Top closure of a ball launcher's plastic base. It also steadies the mast. Datum: floor under the mast axis; y rearward, z up.

- Sits on the base's top at z = 326, round a lip 5 high, 62.9 wide, from y = −201.4 to 115.4.
- Mast: 55 mm tube at y = 0. Its foot is held by the base at z ≈ 332. A hand pushes it sideways with 15 N at z = 917.
- Hopper neck: 55 mm tube at y = −170.
- Two 14 mm tubes at y = 77 and 99 slide up and down through it.
- An 8 mm stirrer rod at y = −118 needs a bush, 12 × 10 mm, with its top at z = 401.
- A steel bulkhead offers two 4.8 mm screws from below at (±22, 46), its top face at z = 322.4. The base has 10.8 mm holes there.
- Apart from the bush's seat, stay below z = 395.
- 3,000 a year.

The mast decides the height. Held at its foot and again at the deck's top, z = 376, the tube presses the deck with 15 × 585 ÷ 41.5 = 210 N. Over a bore 55 mm wide and 4.5 mm deep that is 0.8 MPa, easy for ABS. A lower deck would shorten the 41.5 mm and raise the force.

It is an injection-moulded tray, 68 × 322 × 50 mm with 2.5 mm walls, open below so that it drops over the lip, to which it is cemented. Collars inside stiffen both large bores. Two drafted posts reach down through the base to the bulkhead, so the side force has a path into steel as well as through the cement.

The sliding tubes run in guides 22 mm long at the front and 29 mm at the rear, which narrow to about 14.3 mm at the bottom; the taper is the core's draft. A hollow boss lifts the stirrer's bush to its height without a thick lump of plastic.

The part in FreeCAD (millimetres):

```python
"""Deck."""

import FreeCAD as App
import Part
from FreeCAD import Vector
from math import acos, copysign, cos, radians, tan

DRAFT = 1
WALL = 2.5
PRESS = 0.06
CORNER, BOSS_ROOT = 1.2, 0.8  # inside radii: where moulded walls meet, and round a boss behind a face that shows
PILOT = {2.2: 1.75, 2.9: 2.3, 3.5: 2.8, 4.2: 3.3, 4.8: 3.9}  # holes for thread-forming screws
BULKHEAD_SCREWS = [(-22, 46), (22, 46)]
BASE_TOP = 326
BULKHEAD_TOP = 322.4
DECK_TOP, DECK_HALF, DECK_FRONT, DECK_REAR = 376, 34, -204, 118
DECK_POST_D = 10.8
NECK_Y, STIRRER_Y, SLIM_YS = -170, -118, (77, 99)
RISER_D = 55
SLIM_D = 14
STIRRER_BOSS_D = 30
STIRRER_BOSS_TOP = 401
FEED_SHAFT_D = 8
FEED_BUSH = (8, 12, 10)


def turns(corners):
    """Each corner with its radius and the directions of the sides that reach and leave it."""
    points = [Vector(x, y, 0) for x, y, _ in corners]
    for k, point in enumerate(points):
        come = (point - points[k - 1]).normalize()
        go = (points[(k + 1) % len(points)] - point).normalize()
        yield point, corners[k][2], come, go


def outline(corners, z):
    """A wire of straight sides and tangent arcs at height z, from corners (x, y, radius) counter-clockwise."""
    up = Vector(0, 0, z)
    bends = []
    for point, r, come, go in turns(corners):
        half = acos(come.dot(go)) / 2
        reach = r * tan(half)
        middle = point + (go - come).normalize() * (r / cos(half) - r)
        bends.append((point - come * reach + up, middle + up, point + go * reach + up))
    edges = []
    for k, (start, middle, end) in enumerate(bends):
        edges.append(Part.LineSegment(bends[k - 1][2], start).toShape())
        edges.append(Part.Arc(start, middle, end).toShape())
    return Part.Wire(edges)


def inset(corners, by):
    moved = []
    for point, r, come, go in turns(corners):
        spot = point + Vector(-come.y - go.y, come.x + go.x, 0) * (by / (1 + come.dot(go)))
        moved.append((spot.x, spot.y, r - by))
    return moved


def edges_at(shape, z):
    return [e for e in shape.Edges if abs(e.BoundBox.ZMin - z) < 1e-3 and abs(e.BoundBox.ZMax - z) < 1e-3]


def drafted(corners, z0, z1, edge):
    """A solid that narrows from z0 to z1 by its draft, with its far edge rounded."""
    near = outline(corners, z0)
    far = outline(inset(corners, abs(z1 - z0) * tan(radians(DRAFT))), z1)
    solid = Part.makeLoft([near, far], True, True)
    return solid.makeFillet(edge, edges_at(solid, z1))


def tapered(at, d, z0, z1, draft=DRAFT, edge=0):
    """A round post that narrows from z0 to z1, with its far edge rounded."""
    foot, way = Vector(*at, z0), Vector(0, 0, copysign(1, z1 - z0))
    high = abs(z1 - z0)
    if draft:
        post = Part.makeCone(d / 2, d / 2 - high * tan(radians(draft)), high, foot, way)
    else:
        post = Part.makeCylinder(d / 2, high, foot, way)
    return post.makeFillet(edge, edges_at(post, z1)) if edge else post


def bosses(solid, points, d, z0, z1, draft=DRAFT):
    return solid.fuse([tapered(at, d, z0, z1, draft) for at in points]).removeSplitter()


def holes(solid, points, d, z0, z1, draft=0, edge=0):
    return solid.cut([tapered(at, d, z0, z1, draft, edge) for at in points]).removeSplitter()


def blend(solid, points, z, r=CORNER):
    """Rounds the roots of the bosses at these points, where they meet the face at height z."""
    centres = [Vector(*at, z) for at in points]
    roots = [
        e for e in solid.Edges
        if isinstance(e.Curve, Part.Circle) and any((e.Curve.Center - c).Length < 1e-3 for c in centres)
    ]
    return solid.makeFillet(r, roots)


DECK = [
    (-DECK_HALF, DECK_FRONT, DECK_HALF - 0.5),
    (DECK_HALF, DECK_FRONT, DECK_HALF - 0.5),
    (DECK_HALF, DECK_REAR, 24),
    (-DECK_HALF, DECK_REAR, 24),
]


def make_deck():
    """Cemented to the base, it closes a box round the mast's foot; two posts reach through the base to the bulkhead."""
    under, bush = DECK_TOP - WALL, STIRRER_BOSS_TOP - FEED_BUSH[2]
    tubes, slims, stirrer = [(0, 0), (0, NECK_Y)], [(0, y) for y in SLIM_YS], [(0, STIRRER_Y)]
    deck = drafted(DECK, BASE_TOP, DECK_TOP, 3)
    deck = bosses(deck, stirrer, STIRRER_BOSS_D, under, STIRRER_BOSS_TOP, 2)
    deck = blend(deck, stirrer, DECK_TOP)
    deck = deck.makeFillet(1.5, edges_at(deck, STIRRER_BOSS_TOP))
    deck = bosses(deck, slims[1:], SLIM_D + 5, under, DECK_TOP + 7)
    deck = deck.cut(drafted(inset(DECK, WALL), BASE_TOP, under, 1))
    deck = holes(deck, stirrer, STIRRER_BOSS_D - 2 * WALL, under - 1, STIRRER_BOSS_TOP - WALL, 2, edge=1)
    deck = bosses(deck, tubes, RISER_D + 8, under + 1, DECK_TOP - 4.5, 0)  # collars and bosses
    deck = bosses(deck, slims, SLIM_D + 5, under + 1, DECK_TOP - 22, 0.6)
    deck = blend(deck, slims, under, BOSS_ROOT)
    deck = bosses(deck, stirrer, FEED_BUSH[1] + 5, STIRRER_BOSS_TOP - 1, bush - 2)
    deck = bosses(deck, BULKHEAD_SCREWS, DECK_POST_D, under + 1, BULKHEAD_TOP, 0.6)
    deck = blend(deck, BULKHEAD_SCREWS, under, BOSS_ROOT)
    deck = holes(deck, tubes, RISER_D + 0.3, DECK_TOP, DECK_TOP - 5, 1)
    deck = holes(deck, slims, SLIM_D + 0.8, DECK_TOP + 7, DECK_TOP - 22, 0.52)
    deck = holes(deck, stirrer, FEED_BUSH[1] - PRESS, STIRRER_BOSS_TOP, bush)
    deck = holes(deck, stirrer, FEED_SHAFT_D + 0.8, bush, DECK_TOP)
    return holes(deck, BULKHEAD_SCREWS, PILOT[4.8] + 0.1, BULKHEAD_TOP, under, 0.55)


result = make_deck()
Part.show(result)
```
